This rod joins a crank at a palletizing robot's shoulder to the tail of its forearm, and so raises and lowers the forearm.

Requirements:
- two parallel pin axes, 945 mm apart
- on each pin, two taper roller bearings 40 x 68 x 19, back to back, with their inner rings 10 mm apart, and a 50 x 68 x 8 lip seal outside each bearing
- each end works in a fork 68 mm wide, with 65 mm of room round the pin's axis
- the robot's lower arm runs alongside and comes within 55 mm of the line between the pins; the other side is free
- the rod folds to 33 degrees from the crank and to 25 degrees from the forearm; behind its fork the crank then comes within 10 mm of the line between the pins, 110 mm from the lower pin, and the forearm within 29 mm, 80 mm from the upper pin, both on the lower arm's side
- push and pull of up to 21 kN in daily work, 52 kN in rare peaks
- dry indoor hall, greased bearings
- 200 pieces a year

Both eyes are 64 mm wide: a 10 mm shoulder in the middle, then 19 mm of bearing and 8 mm of seal on each side. That leaves 2 mm to each fork cheek. The two outer rings sit back to back on the shoulder, so the eye locates them without extra rings.

I cast the rod flat in ductile iron, parted in its middle plane. Both eyes are bored in one clamping, which keeps their axes parallel, then finished from the back.

The shank is an I-section, 44 mm thick with a 14 mm web and 11 mm flanges. It bows away from the lower arm, and at mid-length its centre stands 101 mm off the pin line. There it is 74 mm deep, and 52 kN bends it with 5.3 kN m: 171 MPa, plus 31 MPa of direct stress. About 200 MPa against a yield of 250 MPa will do for a rare peak; the daily 21 kN gives 80. A straight shank of that depth would clear the lower arm too, at far less stress, but it would reach 37 mm to each side of the pin line: with the rod folded in, it would run 27 mm into the crank and 8 mm into the forearm, behind their forks. So the bow is needed; it passes that corner of the crank with 25 mm to spare.

The part in FreeCAD (millimetres):

```python
"""Drive rod."""

import math

import FreeCAD as App
import Part
from FreeCAD import Vector

LOWER_ARM = 945
ROD_Y = -35  # middle plane of the drive rod
DRAFT, POCKET_DRAFT = 1.2, 8
LEAD_IN = 0.8  # chamfer at seats and shaft ends
EDGE_BREAK = 0.5  # on cut edges that a hand meets
ROD_EYE_D = 116
ROD_EYE_HALF = 32
LINK_BEARING_OUTSIDE = 68  # 32008
CUP_SHOULDER, CUP_SHOULDER_D = 10, 61  # between the outer rings in each eye; each cage has 4 mm of room
SEAT = 0.02


def toward(start, target, distance):
    return start + (target - start).normalize() * distance


def arc(centre, start, end, side=1):
    """The short arc from start to end, or the long one with side -1."""
    a, b = start - centre, end - centre
    middle = centre + (a + b).normalize() * (side * a.Length)
    return Part.Arc(start, middle, end).toShape()


def line(start, end):
    return Part.LineSegment(start, end).toShape()


def slab(profile, start, end, edge, draft=DRAFT):
    """An outline drawn from one y to another with draft, its far edge rounded."""
    inset = abs(end - start) * math.tan(math.radians(draft))
    near = profile(0).translated(Vector(0, start, 0))
    far = profile(inset).translated(Vector(0, end, 0))
    solid = Part.makeLoft([near, far], True, True)
    return solid.makeFillet(edge, [e for e in solid.Edges if abs(e.CenterOfMass.y - end) < 0.01])


def spun(*half):
    """Corners (r, distance from the middle plane), mirrored in that plane and turned about y."""
    section = list(half) + [(r, -h) for r, h in reversed(half) if h]
    points = [Vector(r, ROD_Y + h, 0) for r, h in section]
    face = Part.Face(Part.makePolygon(points + points[:1]))
    return face.revolve(Vector(0, 0, 0), Vector(0, 1, 0), 360)


TOP = Vector(0, 0, LOWER_ARM)


def bow_centre(out, radius):
    """The centre of a disc whose edge stands out from the middle of an upright link."""
    return Vector(out - radius, 0, LOWER_ARM / 2)


def blend_centre(eye_distance, bow, bow_distance):
    """The point above the lower eye at these distances from the eye and from the centre of the bow."""
    d = bow.Length
    way = bow * (1 / d)
    along = (eye_distance**2 + d**2 - bow_distance**2) / (2 * d)
    return way * along + Vector(way.z, 0, -way.x) * math.sqrt(eye_distance**2 - along**2)


def bowed_outline(outer, inner, eye, blend, inset):
    origin = Vector(0, 0, 0)
    r = eye / 2 - 1
    outer_centre, inner_centre = bow_centre(*outer), bow_centre(*inner)
    a = blend_centre(r + blend, outer_centre, outer[1] + blend)
    b = blend_centre(r + blend, inner_centre, inner[1] - blend)
    a_eye, a_bow = toward(origin, a, r - inset), toward(a, outer_centre, blend + inset)
    b_eye, b_bow = toward(origin, b, r - inset), toward(inner_centre, b, inner[1] + inset)

    def upper(p):
        return Vector(p.x, p.y, LOWER_ARM - p.z)

    return Part.Wire([
        arc(origin, b_eye, a_eye, -1),
        arc(a, a_eye, a_bow),
        arc(outer_centre, a_bow, upper(a_bow)),
        arc(upper(a), upper(a_bow), upper(a_eye)),
        arc(TOP, upper(a_eye), upper(b_eye), -1),
        arc(upper(b), upper(b_eye), upper(b_bow)),
        arc(inner_centre, upper(b_bow), b_bow),
        arc(b, b_bow, b_eye),
    ])


def bowed_pocket(outer, inner, flange, span, inset):
    corner = 9
    outer_centre, inner_centre = bow_centre(*outer), bow_centre(*inner)
    outer_r, inner_r = outer[1] - flange, inner[1] + flange
    radius = corner - inset

    def corner_centre(bow, distance, z):
        return Vector(bow.x + math.sqrt(distance**2 - (z - bow.z)**2), 0, z)

    low, high = span[0] + corner, span[1] - corner
    a = corner_centre(inner_centre, inner_r + corner, low)
    b = corner_centre(outer_centre, outer_r - corner, low)
    c = corner_centre(outer_centre, outer_r - corner, high)
    d = corner_centre(inner_centre, inner_r + corner, high)
    down, up = Vector(0, 0, -radius), Vector(0, 0, radius)
    a_bow, d_bow = toward(a, inner_centre, radius), toward(d, inner_centre, radius)
    b_bow, c_bow = toward(outer_centre, b, outer_r - inset), toward(outer_centre, c, outer_r - inset)
    return Part.Wire([
        line(a + down, b + down),
        arc(b, b + down, b_bow),
        arc(outer_centre, b_bow, c_bow),
        arc(c, c_bow, c + up),
        line(c + up, d + up),
        arc(d, d + up, d_bow),
        arc(inner_centre, d_bow, a_bow),
        arc(a, a_bow, a + down),
    ])


def link_body(shape, pockets, middle, half, pocket_deep):
    body = slab(shape, middle, middle - half, 4).fuse(slab(shape, middle, middle + half, 4))
    for side in (-1, 1):
        for pocket in pockets:
            body = body.cut(slab(pocket, middle + side * (half + 0.2), middle + side * (half - pocket_deep), 3, POCKET_DRAFT))
    return body


ROD_OUTER, ROD_INNER, ROD_POCKETS = (138, 1230), (64, 1400), ((86, 318), (352, 593), (627, 859))
ROD_BOSS_D = ROD_EYE_D + 1


def rod_boss():
    """A faced boss with draft to both sides and broken edges."""
    slope = math.tan(math.radians(DRAFT))
    face_r = round(ROD_BOSS_D - 2 * ROD_EYE_HALF * slope, 1) / 2 - EDGE_BREAK
    deep = (ROD_BOSS_D / 2 - ROD_EYE_HALF * slope - face_r) / (1 - slope)
    return spun(
        (0, ROD_EYE_HALF),
        (face_r, ROD_EYE_HALF),
        (face_r + deep, ROD_EYE_HALF - deep),
        (ROD_BOSS_D / 2, 0),
    )


def cup_seats():
    """Seats for two outer rings, back to back on the shoulder."""
    r = (LINK_BEARING_OUTSIDE - SEAT) / 2
    return spun(
        (0, ROD_EYE_HALF + 1),
        (r + LEAD_IN + 1, ROD_EYE_HALF + 1),
        (r, ROD_EYE_HALF - LEAD_IN),
        (r, CUP_SHOULDER / 2),
        (CUP_SHOULDER_D / 2, CUP_SHOULDER / 2),
    )


piece = link_body(
    lambda inset: bowed_outline(ROD_OUTER, ROD_INNER, ROD_EYE_D, 50, inset),
    [lambda inset, span=span: bowed_pocket(ROD_OUTER, ROD_INNER, 11, span, inset) for span in ROD_POCKETS],
    ROD_Y, 22, 15,
)
boss, seats = rod_boss(), cup_seats()
for centre in (Vector(0, 0, 0), TOP):
    piece = piece.fuse(boss.translated(centre)).cut(seats.translated(centre))

result = piece.removeSplitter()
Part.show(result)
```
